The body of a walking robot is two aluminium plates, 60.3 mm apart. This wall closes the front and holds a status display behind a dark window.

Datum: middle of the front edge, on the lower plate; x across, y inward, z up.
- The edge is straight to x = ±59.5, then runs forward at 11.5°. Close it to about x = ±90.
- M4 screws through both plates at (±52, 5) and (±80, 0.8).
- Locating holes of 3.4 mm in the lower plate, 2.28 mm thick, at (±66, 3.7).
- Window pane 91 × 28 × 1.5 mm, corner radius 5, centred at z = 30.5, flush outside.
- Display on the same centre: board 80 × 36 mm, holes on 75 × 31 for 2.2 mm screws; its frame, 71 × 24 mm, stands 7.6 mm off the board.
- Knocks by hand only; the legs load other parts.
- Indoor use, two a year.

At two a year a PETG print suits a wall with so many seats. It is 3 mm thick and follows the bent edge. Along top and foot it thickens to ledges 10 mm deep and 7.5 mm high, which give the M4 inserts holes 7 mm deep. The ledges run into the wall at 45°, so the upper one in the print carries itself.

Two pegs, 3 mm across and 2 mm high, drop into the lower plate and end within its thickness. They hold the wall in place while its screws go in.

The pane lies in a rebate 1.5 mm deep with 0.2 mm of play all round. The opening behind it is 86 × 23 mm, which leaves a land of 2.5 mm for glue. Four posts hold the display's board 11 mm behind the outer face, so that its frame stops 0.4 mm short of the wall.

The model, in build123d:

```python
"""Front wall."""

from math import radians, tan
from build123d import *

INSERT_HOLE = {2.5: 3.5, 3: 4, 4: 5.6}  # for heat-set inserts
PEG_D = 3
PEG_H = 2
POST_H = 60.325
END_FLAT, END_SLANT, END_HALF = 59.5, 11.5, 90
END_BOLTS, END_PEG = (52, 80), 66
BOLT_INSET = 5
END_T, LEDGE, LEDGE_H = 3, 2 * BOLT_INSET, 7.5
WINDOW, WINDOW_R, WINDOW_T, WINDOW_Z, WINDOW_LAND = (91, 28), 5, 1.5, 30.5, 2.5
LCD_BOLTS = (75, 31)
LCD_DEPTH = 11
UP = (Align.CENTER, Align.CENTER, Align.MIN)
DOWN = (Align.CENTER, Align.CENTER, Align.MAX)


def both_sides(points):
    return [(side * x, y) for side in (1, -1) for x, y in points]


def corners(width, length):
    return [(a * width / 2, b * length / 2) for a in (-1, 1) for b in (-1, 1)]


def slant(x):
    """How far an end of the body stands out at x."""
    return max(abs(x) - END_FLAT, 0) * tan(radians(END_SLANT))


END_WALL_BOLTS, END_WALL_PEGS = (both_sides([(x, BOLT_INSET - slant(x)) for x in places]) for places in (END_BOLTS, [END_PEG]))


def insert_holes(points, z, d, depth, way=1):
    """Holes for heat-set inserts, into the face at z that looks up (way 1) or down (way -1)."""
    with Locations(*[(x, y, z) for x, y in points]):
        Cylinder(INSERT_HOLE[d] / 2, depth, align=DOWN if way > 0 else UP, mode=Mode.SUBTRACT)


def peg():
    with BuildPart() as part:
        Cylinder(PEG_D / 2, PEG_H, align=DOWN)
        chamfer(part.edges().sort_by(Axis.Z)[0], 0.5)
    return part.part


def end_wall():
    """The wall across an end of the body, with a ledge for the inserts along its top and its foot; its face is at y = 0."""
    path = [(x, -slant(x)) for x in (-END_HALF, -END_FLAT, END_FLAT, END_HALF)]
    slope = LEDGE - END_T
    rows = [(0, LEDGE), (LEDGE_H, LEDGE), (LEDGE_H + slope, END_T), (POST_H - LEDGE_H - slope, END_T), (POST_H - LEDGE_H, LEDGE), (POST_H, LEDGE)]
    pin = peg()
    with BuildPart() as part:
        for z, depth in rows:
            with BuildSketch(Plane.XY.offset(z)):
                Polygon(*path, *[(x, y + depth) for x, y in reversed(path)], align=None)
        loft(ruled=True)
        with Locations(*END_WALL_PEGS):
            add(pin)
        insert_holes(END_WALL_BOLTS, 0, 4, 7, -1)
        insert_holes(END_WALL_BOLTS, POST_H, 4, 7)
    return part.part


wall = end_wall()
with BuildPart() as part:
    add(wall)
    with BuildSketch(Plane.XZ):
        with Locations((0, WINDOW_Z)):
            RectangleRounded(WINDOW[0] + 0.4, WINDOW[1] + 0.4, WINDOW_R + 0.2)
    extrude(amount=-WINDOW_T, mode=Mode.SUBTRACT)
    with BuildSketch(Plane.XZ):
        with Locations((0, WINDOW_Z)):
            RectangleRounded(WINDOW[0] - 2 * WINDOW_LAND, WINDOW[1] - 2 * WINDOW_LAND, WINDOW_R - WINDOW_LAND)
    extrude(amount=-END_T, mode=Mode.SUBTRACT)
    with Locations(*[Plane((x, LCD_DEPTH, WINDOW_Z + z), z_dir=(0, 1, 0)) for x, z in corners(*LCD_BOLTS)]):  # the display's posts
        Cylinder(2.7, LCD_DEPTH - END_T + 0.5, align=DOWN)
        Hole(0.85, 6.5)

result = part.part
```
